A racing quadcopter carries its action camera on a soft-mounted tray, and this plate is what the tray stands on. It also closes the battery bay. Positions are in mm from the midpoint of the four rotors, x left, y aft.

- It rests on eight posts, 5 across, with M3 screws at (±14, -111), (±21, -6.5) and (±25, ±62).
- Four rubber dampers button into it at (±17, -118.5) and (±17, -75.5). Their necks are 6.4 across and 1.5 long, and have to be gripped.
- A lens bracket 7.2 wide hangs from the tray through this plate, between y = -108 and y = -99. It moves with the tray and must not touch.
- Straps up to 20 wide pass through it beside the battery.
- Camera load: 3.6 N downward at 3 g.
- Outdoor use, with crashes. 3,000 a year.

The damper necks settle the thickness at 1.5 mm, and 3.6 N asks for no more. The plate is routed from phenolic laminate, 190 mm long and 59 mm wide.

The damper holes are 6 mm, so the 6.4 mm necks are squeezed and can't rattle. The bracket gets a window 15 mm wide and about 30 mm long, which leaves nearly 4 mm on each side for the tray to sway. Seven pairs of windows lighten the rest and leave slanting braces between the posts.

At the waist posts the outline narrows to 49 mm, with 1.9 mm of material outside each screw hole. Two pairs of slots, 3 mm wide and 21.5 mm long, take the straps. Three round holes lie on the centre line.

The model, in CadQuery:

```python
"""Top deck."""

import cadquery as cq

DECK_T = 1.5
M3_HOLE = 3.2
WINDOW_R, OUTLINE_R = 1.2, 3
NOSE_POST, WAIST_POST, ROOT_POST = (14, -111), (21, -6.5), (25, 62)
TOP_OUTLINE = [(23.5, -123.5), (24, -89), (29, -76), (29, -40), (24.5, -28), (24.5, 39.5), (29.5, 45), (29.5, 66.5)]
TOP_WINDOWS = [
    [(10, 60), (22, 38), (25.5, 54), (16.5, 62.5)],
    [(4, 46), (4, 36.5), (14.5, 30), (14, 44.5), (11, 49.5)],
    [(10.5, 24), (2.5, 7), (12, 1), (16, 21)],
    [(6, -5.5), (3.5, -10), (3.5, -20.5), (15, -24), (16.5, -12)],
    [(3, -30.5), (3, -41), (16, -43.5), (13.5, -31)],
    [(3.5, -46.5), (3.5, -62), (18, -68), (18.5, -58), (12, -50.5)],
    [(10.5, -86), (10.5, -99), (19, -104), (19.5, -89)],
]
TOP_SLOTS = [((20.5, 3.5), (20.5, 22)), ((20.5, -15), (20.5, -33.5))]
TOP_SLOT_W = 3
TOP_HOLES = [(58.5, 11), (28, 6), (1, 6)]  # on the centre line: y, diameter
HANGER_WINDOW = [(0, -117), (7.5, -112), (7.5, -92), (0, -86)]
DAMPERS = [(17, -118.5), (17, -75.5)]
DAMPER_HOLE = 6


def both(*points):
    """Points of the left side with their twins on the right."""
    return [(side * x, y) for x, y in points for side in (1, -1)]


def whole(half):
    """A symmetric outline from its left half."""
    return half + [(-x, y) for x, y in reversed(half) if x]


def fore_and_aft(*points):
    return [(x, end * y) for x, y in both(*points) for end in (-1, 1)]


def rounded(points, radius):
    """A plate with straight edges and rounded corners."""
    return cq.Workplane("XY").polyline(points).close().extrude(DECK_T).edges("|Z").fillet(radius)


PLAIN_POSTS = both(NOSE_POST, WAIST_POST)
ROOT_POSTS = fore_and_aft(ROOT_POST)

deck = rounded(whole(TOP_OUTLINE), OUTLINE_R + 1)

for points in TOP_WINDOWS:
    window = rounded(points, WINDOW_R)
    deck = deck.cut(window).cut(window.mirror("YZ"))
deck = deck.cut(rounded(whole(HANGER_WINDOW), WINDOW_R))

for (x, y0), (_, y1) in TOP_SLOTS:
    deck = (
        deck.pushPoints(both((x, (y0 + y1) / 2)))
        .slot2D(abs(y1 - y0) + TOP_SLOT_W, TOP_SLOT_W, 90)
        .cutBlind(DECK_T)
    )

for y, d in TOP_HOLES:
    deck = deck.pushPoints([(0, y)]).circle(d / 2).cutBlind(DECK_T)

deck = (
    deck.pushPoints(PLAIN_POSTS + ROOT_POSTS)
    .circle(M3_HOLE / 2)
    .cutBlind(DECK_T)
    .pushPoints(both(*DAMPERS))
    .circle(DAMPER_HOLE / 2)
    .cutBlind(DECK_T)
)

result = deck
```
